A mower's motor stands on a steel tube above its gear case, and the tube's foot needs a holder. Datum is the case's flat top, on the drive shaft's axis. The case has a 28 mm bore there, with a bearing whose upper face lies 4.0 mm down and must not creep out. Three M5 threads lie on a 22.5 mm radius, equally spaced. A neighbouring seal cap, 35 mm across and 50 mm away, must stay uncovered. The tube is 25 mm outside, stands upright and can be cut to length; the motor's mount begins 335 mm up. An 8 mm hexagon shaft turns inside. Jolts of 3 g act on 2.7 kg of motor and housing, about 80 N at 410 mm height. Wet grass surrounds it, and no water may enter the case. Sixty a year are needed.

Everything here is round about one axis, so the holder is turned from 6061-T6 bar.

A spigot 27.96 mm across and 3.9 mm long centres it in the case's bore and ends 0.1 mm above the bearing, which therefore can't creep out. The flange is 56 mm across and 8 mm thick. It goes on with sealant and stops 4.5 mm short of the seal cap.

The tube is bonded in over 85 mm. The bore of 25.1 mm leaves 0.05 mm all round for adhesive. Two M5 set screws back up the bond. The body is 35 mm across at their height, which gives them 5 mm of thread, and it still clears the flange screws' heads.

Higher up 30 mm is enough. There the jolt's 30 N m gives 30,000 / 1,350 = 22 MPa. A 22 mm hole below the tube passes the shaft.

CAD program (CadQuery, mm):

```python
"""Lower socket."""

from math import cos, radians, sin
import cadquery as cq

CLEAR = {3: 3.4, 4: 4.5, 5: 5.5, 6: 6.6, 8: 9, 10: 11, 12: 12.5, 16: 16.5}  # clearance holes
TUBE = 25
B6902 = (15, 28, 7)
CASE_TOP = 99
SEAT_Z = 71
PINION_SPACER = 10
SOCKET_SCREWS = [(22.5 * cos(radians(a)), 22.5 * sin(radians(a))) for a in (90, 210, 330)]
SOCKET_FLANGE, SOCKET_SEAT, SOCKET_SET, SOCKET_BODY = 8, 14, 23, 35

length = 99
spigot_d = B6902[1]
spigot_l = CASE_TOP - SEAT_Z - 2 * B6902[2] - PINION_SPACER - 0.1

spigot, body, bore = spigot_d / 2 - 0.02, SOCKET_BODY / 2, TUBE / 2 + 0.05
profile = [
    (11.5, -spigot_l),
    (spigot - 0.5, -spigot_l),
    (spigot, 0.5 - spigot_l),
    (spigot, 0),
    (28, 0),
    (28, SOCKET_FLANGE),
    (body, SOCKET_FLANGE),
    (body, 30),
    (15, 33),
    (15, length - 0.5),
    (14.5, length),
    (bore + 0.5, length),
    (bore, length - 0.5),
    (bore, SOCKET_SEAT),
    (11, SOCKET_SEAT),
    (11, 0.5 - spigot_l),
]
part = cq.Workplane("XZ").polyline(profile).close().revolve(360, (0, 0), (0, 1))

screw_holes = cq.Workplane("XY").pushPoints(SOCKET_SCREWS).circle(CLEAR[5] / 2).extrude(2 * SOCKET_FLANGE, both=True)
set_holes = cq.Workplane("YZ").center(0, SOCKET_SET).circle(5 / 2).extrude(SOCKET_BODY, both=True)

result = part.cut(screw_holes).cut(set_holes)
```
